An autopilot board's barometer must feel only the air from a drone's static ports, not the pressure in the fuselage. The sensor and its solder pads need a clear space 5.6 × 3.6 mm and 2.2 mm high, measured from the board's face and centred on the sensor. A soft hose of 3 mm outside diameter arrives from straight above and brings the outside pressure; it is tugged lightly when the board's tray is slid out for service. The joint to the board must be airtight. Production is 40 a year.

The space over the sensor sets the inside, and 1 mm walls round it give a box of 7.6 × 5.6 × 3.2 mm. Its 1 mm rim is wide enough for a continuous bead of sealant on the board.

On top stands a socket 5 mm in diameter and 6 mm tall, bored 3 mm for the hose. Gluing the hose over that depth lets it take a light tug. The bore ends on the roof, where only a 2 mm hole goes on down, so the hose stops there and cannot be pushed onto the sensor.

Box and socket are one piece, which leaves just two joints to seal: hose and board. I print it in PA12. A moulding tool for 40 caps a year would cost more than all the caps, and the open underside lets the powder out.

CAD program (build123d, mm):

```python
"""Barometer cap. Sealed to the board over the barometer, which then feels only the static ports."""

from build123d import *

HOSE_D = 3
STATIC_PORT_D = 2
HOSE_SOCKET_D, HOSE_SOCKET_L = 5, 6  # the hose from the static ports is glued into this socket
BAROMETER_ROOM = (5.6, 3.6, 2.2)


def block(x0, x1, y0, y1, z0, z1, at=Pos()):
    return at * Solid.make_box(x1 - x0, y1 - y0, z1 - z0, Plane((x0, y0, z0)))


def peg(start, along, d, length, at=Pos()):
    return at * Solid.make_cylinder(d / 2, length, Plane(Vector(start), z_dir=along))


UP = (0, 0, 1)
CUT = Mode.SUBTRACT
BOTTOM = (Align.CENTER, Align.CENTER, Align.MIN)


def make_case(size, radius=1.0):
    """A block with rounded upright edges that stands on z = 0, the board's face."""
    with BuildPart() as case:
        Box(*size, align=BOTTOM)
        fillet(case.edges().filter_by(Axis.Z), radius)
    return case.part


width, length, height = BAROMETER_ROOM
with BuildPart() as cap:
    add(make_case((width + 2, length + 2, height + 1)))
    add(peg((0, 0, height + 1), UP, HOSE_SOCKET_D, HOSE_SOCKET_L))
    add(block(-width / 2, width / 2, -length / 2, length / 2, 0, height), mode=CUT)
    add(peg((0, 0, height + 1), UP, HOSE_D, HOSE_SOCKET_L), mode=CUT)
    Hole(STATIC_PORT_D / 2)

result = cap.part
```
